The two aluminium skins of a drone's left wing, each 0.4 mm thick, meet at the leading edge. Something must join them there and back them up against knocks from branches, hands and the van.

- The leading edge is straight and swept 7.4°.
- The space along it runs from the root face, 176 mm from the aircraft's centre, to the winglet's spigot at 1628 mm.
- Ribs and foam cores begin just over 12 mm behind the leading edge.
- At that depth the skins' insides are about 22 mm apart at the root and 16 at the tip, closing to a rounded nose in front.
- The part carries its share of the wing's bending, and must add little weight.
- Sun on the wing; bonded joints.
- 120 left-hand pieces a year.

Foam would dent here, and skin this thin can't take a knock by itself. Spruce is light, tough along the grain and glues well, so the spar is routed from one straight lath, 1461 mm long, with the grain running the whole way.

Its front follows the inside of both skins, less a 0.15 mm glue line. The back is a flat face 12 mm behind the leading edge, which gives each skin a lap of about that width and the cores a plain face to butt against. The flat also lies on the router's bed while the nose is shaped.

The height falls from about 22 to 16 mm with the wing's taper. Both ends are cut square to the lath, not to the wing; that is simpler to saw, and the small wedges left at root and tip carry nothing.

CAD program (CadQuery, mm):

```python
"""Left nose spar."""

import math
import cadquery as cq

SIDES = (1, -1)  # upper, lower
BOND = 0.15  # glue line
EDGE = 1.2
INCIDENCE, WEDGE = 2.4, 6.2  # the wing's flat bottom lies level; half the angle of the trailing edges
CHORD, TAPER = 405, 0.13
UPPER = ((0, 0), (0.008, 0.016), (0.03, 0.033), (0.08, 0.055), (0.15, 0.074), (0.25, 0.087), (0.35, 0.09), (0.45, 0.086), (0.55, 0.076), (0.68, 0.32 * math.tan(math.radians(2 * WEDGE - INCIDENCE))))
LOWER = ((0, 0), (0.008, 0.013), (0.03, 0.023), (0.08, 0.031), (0.15, 0.034), (0.25, 0.75 * math.tan(math.radians(INCIDENCE))))
ROOT, TIP, SKIN = 176, 1640, 0.4
JOINT_GAP = 0.2
TIP_SPIGOT = 12
NOSE_SPAR = 12


def chord_at(x):
    return CHORD - TAPER * abs(x)


def foil(x, face, inset, end):
    """The upper or lower line of a section at x, from the nose to `end` short of the trailing edge: a curve and a straight."""
    shares, c = (UPPER if face > 0 else LOWER), chord_at(x)
    run = [0.0]
    for a, b in zip(shares, shares[1:]):
        run.append(run[-1] + math.dist(a, b))
    slope = shares[-1][1] / (1 - shares[-1][0])
    ways = [cq.Vector(0, 0, face * c), cq.Vector(0, 1, -face * slope).normalized() * c]
    points = [cq.Vector(x, c * (u - 1), face * (c * v + EDGE * min(1, math.sqrt(u / 0.08)))) for u, v in shares]
    outer = cq.Edge.makeSpline(points, tangents=ways, parameters=run, scale=False)
    inward = [cq.Vector(face, 0, 0).cross(outer.tangentAt(t, mode="parameter")) * -inset for t in run]
    points = [p + n for p, n in zip(points, inward)]
    points[0] = cq.Vector(x, points[0].y, 0)
    last = cq.Vector(x, -end, face * (EDGE + end * slope - inset * math.hypot(1, slope)))
    return [cq.Edge.makeSpline(points, tangents=ways, parameters=run, scale=False), cq.Edge.makeLine(points[-1], last)]


def foil_wire(x, inset):
    end = 11 * inset
    upper, lower = (foil(x, face, inset, end) for face in SIDES)
    back = cq.Edge.makeLine(upper[1].endPoint(), lower[1].endPoint())
    return cq.Wire.assembleEdges([*upper, back, *lower[::-1]])


def foil_solid(x0, x1, inset):
    return cq.Solid.makeLoft([foil_wire(x, inset) for x in (x0, x1)], True)


def nose_spar_at():
    """The nose spar's back face, with z pointing forward."""
    upright = cq.Location((0, NOSE_SPAR - CHORD, 0), (1, 0, 0), INCIDENCE)
    return upright * cq.Location(cq.Plane((0, 0, 0), (1, TAPER, 0), (TAPER, -1, 0)))


def nose_spar_ends():
    """Along the spar: it is cut square, just inside the root and the tip's spigot."""
    swept = math.hypot(1, TAPER)
    return math.ceil((ROOT + JOINT_GAP) * swept), math.floor((TIP - TIP_SPIGOT - 0.5 - NOSE_SPAR * TAPER) * swept)


def nose_spar_room():
    return foil_solid(ROOT - 30, TIP + 30, SKIN + BOND).moved(nose_spar_at().inverse)


x0, x1 = nose_spar_ends()
block = (
    cq.Workplane("XY")
    .box(x1 - x0, 200, NOSE_SPAR, centered=(False, True, False))
    .translate((x0, 0, 0))
)

result = cq.Workplane(obj=nose_spar_room()).intersect(block)
```
